In a three-axis camera gimbal, this arm hangs from the pan drive and carries the roll drive behind the camera ball. One per drone, 60 a year, in rain.

Datum: the pan axis, level with the ball's centre; x forward, z up, mm.
- Above: a spacer, 26 across, its lower face at z 89. Four M2.5 on an 18 circle.
- Roll drive, 40 across: its rear face is centred at x −83.5, z 36.9. Its axis rises 20° to the rear and passes through the ball's centre at x 18. Four M2.5 on a 32.6 circle.
- A plug on four leads passes the arm 9 above the roll axis and needs 10.5.
- Ball and yoke sweep a radius of 77 about the ball's centre.

The roll drive and all it carries weigh 1.1 kg, balanced on the pan axis, at up to 3 g. The two axes must meet.

Both mounting faces are flat and 70° apart, so one folded strip does it. I take 5052-H32, which bends at an inside radius of 12 mm on 8 mm plate; 6061-T6 would risk cracking there.

Stress is low: 32 N x 84 mm on a section of 20 x 8 mm gives about 13 MPa. The thickness is there for stiffness. Under its own load the arm turns the roll drive by about 0.06°; at 4 mm thick it would be eight times that, and the camera would shake.

With its top at z 89, the arm's underside lies at z 81, 4 mm above the sweep of the yoke. The ends widen to rounds of 26 and 40 mm to match spacer and drive, with 5 mm radii into the neck.

A fold is never exact, and each drive's axis stands square on its face: a twist of 0.5° in the fold would swing the roll axis 0.8 mm past the pan axis. So after bending, both faces are skimmed true in one jig, by 0.4 mm at most, and the screw holes for both drives are drilled in the same jig. That makes the axes meet, within the screws' play of 0.2 mm at each face. A 10.5 mm hole passes the plug.

CAD program (build123d, mm):

```python
"""Pan arm."""

import math
from build123d import *

CLEAR = {2: 2.4, 2.5: 2.9, 3: 3.4, 4: 4.5}
MOUNT_PLATE_Z = 278
DAMPER_RING = (118, 50, 2.5)
DAMPER_POST_H = 30
DAMPER_H = 11
RING_Z = MOUNT_PLATE_Z - DAMPER_POST_H - DAMPER_RING[2]
FLOAT_Z = RING_Z + DAMPER_RING[2] + DAMPER_H
CABLE_HOLE = 10.5  # the link's plug passes it
DRIVE_D = 40
DRIVE_H = 32
AXIS_PLUG_AT = 9
CAP_CIRCLE = 32.6  # four M2.5
FLANGE = (26, 4, 0.5)  # diameter, thickness, gap to the housing
FLANGE_CIRCLE = 18  # four M2.5
OUTPUT = FLANGE[1] + FLANGE[2]
PAN_AT = (0, -139, 125)  # on the pan axis, level with the ball's centre
BALL_AHEAD = 18  # of the pan axis, where the ball balances the roll drive
ROLL_RISE = 20
YOKE_T = 3
YOKE_BACK = 68.5
PAN_ARM_W, PAN_ARM_T, PAN_ARM_BEND_R = 20, 8, 12
PAN_SPACER = (8.5, 9, 6, 4)  # length, bore, and diameter and height of the cable's way out
ROLL_BACK = YOKE_BACK + YOKE_T + OUTPUT + DRIVE_H
PAN_FLANGE_Z = FLOAT_Z - PAN_AT[2] - DRIVE_H - OUTPUT
PAN_ARM_Z = PAN_FLANGE_Z - PAN_SPACER[0] - PAN_ARM_T
ABOVE = (Align.CENTER, Align.CENTER, Align.MIN)


def polar(radius, angle):
    return radius * math.cos(math.radians(angle)), radius * math.sin(math.radians(angle))


def circle_of(diameter, count=4, start=45):
    return [polar(diameter / 2, start + 360 * k / count) for k in range(count)]


ROLL_AXIS = Rot(0, ROLL_RISE - 90, 0)  # z runs back and up from the ball's centre, x up across it
ROLL_PAD = Pos(BALL_AHEAD, 0, 0) * ROLL_AXIS * Pos(0, 0, ROLL_BACK)  # where the roll drive stands on the pan arm, from the pan axis


def on_pan_arm(height, along=None):
    """x and z at a height over the pan arm's inner face: on its rear leg, so far above the roll axis, or else at its knee."""
    if along is None:
        along = (PAN_ARM_Z + height - (ROLL_PAD * Pos(0, 0, height)).position.Z) / math.cos(math.radians(ROLL_RISE))
    at = (ROLL_PAD * Pos(along, 0, height)).position
    return at.X, at.Z


def pan_band(low, high, end):
    """The side view of a layer that follows the pan arm from the pan axis to a place on its rear leg."""
    with BuildSketch() as band:
        Polygon((0, PAN_ARM_Z + high), on_pan_arm(high), on_pan_arm(high, end), on_pan_arm(low, end), on_pan_arm(low), (0, PAN_ARM_Z + low), align=None)
        for height in (low, high):
            fillet(band.vertices().sort_by_distance(on_pan_arm(height))[0], PAN_ARM_BEND_R + height)
    return band.sketch


def pan_arm_end(d):
    """A round end of the pan arm, with its neck toward +x."""
    with BuildSketch() as end:
        Circle(d / 2)
        Rectangle(d / 2 + 6, PAN_ARM_W, align=(Align.MIN, Align.CENTER))
        fillet([corner for corner in end.vertices() if 0 < corner.X < d / 2], 5)
    return end.sketch


side, head, foot = pan_band(0, PAN_ARM_T, 0), pan_arm_end(FLANGE[0]), pan_arm_end(DRIVE_D)
with BuildPart() as arm:
    with BuildSketch(Plane.XZ):
        add(side)
    extrude(amount=PAN_ARM_W / 2, both=True)
    with BuildSketch(Plane.XY.offset(PAN_ARM_Z)):
        add(head, rotation=180)
    with BuildSketch(Plane(ROLL_PAD)):
        add(foot)
    extrude(amount=PAN_ARM_T)
    with Locations(*[(x, y, PAN_ARM_Z) for x, y in circle_of(FLANGE_CIRCLE)], *[ROLL_PAD * Pos(x, y, 0) for x, y in circle_of(CAP_CIRCLE)]):
        Cylinder(CLEAR[2.5] / 2, PAN_ARM_T, align=ABOVE, mode=Mode.SUBTRACT)
    with Locations(ROLL_PAD * Pos(AXIS_PLUG_AT, 0, 0)):
        Cylinder(CABLE_HOLE / 2, PAN_ARM_T, align=ABOVE, mode=Mode.SUBTRACT)

result = arm.part
```
